- Task: centre a drone's rotor in its bearings and keep it from lifting off or dropping.
- Datum: outer face of the first bearing, z toward the rotor.
- Bearings: two 6805, bore 25 mm, at z = 0 to 7 and 31 to 38. Inner rings are 28.8 mm outside.
- Rotor hub: 25 mm bore, from z = 38 to 57. Beyond it is a pocket 34.5 mm in diameter.
- On half of the motors a fixed 20 mm tube runs through the middle and must not be touched.
- Load: 205 N of rotor thrust in either direction. Motor torque goes straight into the hub and does not pass through here.
- Speed up to 2,000 rpm.
- Room along the axis: 9 mm before the datum, 70 mm after it.
- Spray and washing water reach it; 40,000 a year.

The 20 mm tube inside and the 25 mm bearings outside leave little metal, but with no torque to carry little is enough. I turn the shaft from 303 stainless tube, which cuts freely and stands the wet.

The 22 mm bore leaves 1 mm round the fixed tube and a 1.5 mm wall. A head, 28 mm across and 3 mm thick, bears on the first inner ring and stays clear of the outer one.

At the other end a standard 25 mm circlip holds the hub. Its groove, 23.9 mm in diameter, leaves 0.95 mm of wall, or 68 mm² of section, so 205 N gives 3 MPa.

The seat is ground to 25.016 mm for a light press in bearings and hub. The shaft ends at z = 61 with a 0.5 mm chamfer to start them.

The model, in OpenSCAD:

```openscad
// Rotor shaft. The brief's datum, the outer face of the first bearing, lies at z = 55 here.

$fn = 96;

bearing_bore = 25;
bearing_z = 55;
hub_floor = 112;
shaft_bore = 22;
shaft_head_d = 28;
shaft_foot = 52;
shaft_top = 116;
clip_groove_d = 23.9;
clip_groove_w = 1.3;

shaft_r = bearing_bore / 2 + 0.008;
chamfer = 0.5;
eps = 1;

module shaft_profile() {
    polygon([
        [shaft_bore / 2, shaft_foot],
        [shaft_head_d / 2, shaft_foot],
        [shaft_head_d / 2, bearing_z],
        [shaft_r, bearing_z],
        [shaft_r, shaft_top - chamfer],
        [shaft_r - chamfer, shaft_top],
        [shaft_bore / 2, shaft_top]
    ]);
}

module clip_groove_profile() {
    translate([clip_groove_d / 2, hub_floor])
        square([shaft_r - clip_groove_d / 2 + eps, clip_groove_w]);
}

rotate_extrude()
    difference() {
        shaft_profile();
        clip_groove_profile();
    }
```
